- Job: hold the upper bearing of a swinging gyro wheel, and the sensor that reads its angle.
- Datum: wheel centre; z along the swing axis, x away from the frame's upright plate.
- Upright plate: face at x = −84 mm, 76 mm wide, top at z = 106. M5 screws at y ±12 and 4 mm dowels at y ±28, all at z = 96.5.
- Bearing: 10 × 26 × 8 mm, on the axis, lower face at z = 87, entered from the wheel's side. The shaft slides in it endwise.
- Sensor: stands at z = 106, with a 20 mm pilot and four M3 screws on a 23 mm square. Its shaft is clamped by a screw at z = 99.5, which a key must reach from +x.
- The swinging parts, apart from the shaft, stay below z = 81.
- Load: about 25 N sideways at the bearing. Eight a year.

Alignment matters here, not strength. The 25 N act 84 mm from the plate on a section 19 mm thick and 76 mm wide, which gives about 0.1 MPa.

The thickness follows from what the arm holds: an 8 mm deep bearing seat, a shoulder above it, and the sensor's 20 mm pilot bore. Nineteen millimetres also leave 7 mm of metal on each side of the M5 threads in the end face.

The seat is 25.98 mm, a light press on the outer ring. Seat and pilot bore are cut in one set-up, so the sensor runs true to the shaft. Two reamed dowel holes fix the arm's place on the plate.

A 4 mm hole from the tip lets a key reach the sensor's clamp screw. The arm ends 22 mm past the axis, beyond the bearing and the sensor's screws. It is a plain block of 6061, milled from both sides and black anodised.

The part in FreeCAD (millimetres):

```python
"""Gyro arm."""

import FreeCAD as App
import Part
from FreeCAD import Vector
from math import radians, tan

FRAME_W = 76
BACK_X = -84
ARM_Z, ARM_T, ARM_TIP = 87, 19, 22
GIMBAL_BEARING = 10, 26, 8  # 6000-2Z
SHOULDER_BORE = 20
POT_PITCH = 23
POT_SCREW_Z = 99.5
PITCHES = {2.5: 0.45, 3: 0.5, 4: 0.7, 5: 0.8, 6: 1, 8: 1.25, 12: 1.75}
TIGHT = -0.02
X = Vector(1, 0, 0)
Z = Vector(0, 0, 1)
POINT = tan(radians(31))  # a 118 degree drill's point, for each mm of radius


def corners(size, z=0, at=(0, 0)):
    return [Vector(at[0] + i * size[0] / 2, at[1] + j * size[1] / 2, z) for i in (-1, 1) for j in (-1, 1)]


def bore(at, along, d, depth, mouth, full, sink=0):
    """A drill's shape, wider down to the full depth and countersunk where asked."""
    rim = [(mouth / 2, -0.6)]
    if sink:
        rim = [(sink / 2, -0.6), (sink / 2, 0), (mouth / 2, (sink - mouth) / 2)]
    step = [(mouth / 2, full), (d / 2, full)] if full < depth else []
    shape = [(0, -0.6), *rim, *step, (d / 2, depth), (0, depth + POINT * d / 2), (0, -0.6)]
    profile = Part.Face(Part.makePolygon([Vector(r, 0, z) for r, z in shape]))
    tool = profile.revolve(Vector(0, 0, 0), Z, 360)
    tool.Placement = App.Placement(Vector(at), App.Rotation(Z, along))
    return tool


def drilled(at, along, d, depth):
    return bore(at, along, d, depth, d, depth)


def tapped(at, along, m, depth):
    pitch = PITCHES[m]
    return bore(at, along, round(m - pitch, 1), round(depth + 1.5 * pitch + 0.2, 1), m, depth)


def reamed(at, along, d, depth):
    return bore(at, along, round(d - 0.2, 1), depth + 0.5, round(d, 2), depth, sink=round(d + 0.6, 1))


def seat(part, at, along, d, depth):
    """A bored seat with a lead-in."""
    part = part.cut(Part.makeCylinder(d / 2, depth, at, along))
    return part.cut(Part.makeCone(d / 2 + 0.5, d / 2, 0.5, at, along))


ARM_MID, GIMBAL_SEAT = ARM_Z + ARM_T / 2, GIMBAL_BEARING[1] + TIGHT
ARM_SCREWS, ARM_DOWELS = [(y, ARM_MID) for y in (-12, 12)], [(y, ARM_MID) for y in (-28, 28)]
ARM_POT_SCREWS = [tapped(p, -Z, 3, 5.5) for p in corners((POT_PITCH, POT_PITCH), ARM_Z + ARM_T)]
ARM_END_HOLES = [
    *(tapped((BACK_X, y, z), X, 5, 11) for y, z in ARM_SCREWS),
    *(reamed((BACK_X, y, z), X, 4 + TIGHT, 8) for y, z in ARM_DOWELS),
    drilled((ARM_TIP, 0, POT_SCREW_Z), -X, 4, ARM_TIP - SHOULDER_BORE / 2 + 1),  # lets a key through
]

part = Part.makeBox(ARM_TIP - BACK_X, FRAME_W, ARM_T, Vector(BACK_X, -FRAME_W / 2, ARM_Z))
part = seat(part, Vector(0, 0, ARM_Z), Z, GIMBAL_SEAT, GIMBAL_BEARING[2])
part = seat(part, Vector(0, 0, ARM_Z + ARM_T), -Z, SHOULDER_BORE, ARM_T)
for hole in ARM_POT_SCREWS + ARM_END_HOLES:
    part = part.cut(hole)

result = part
Part.show(result)
```
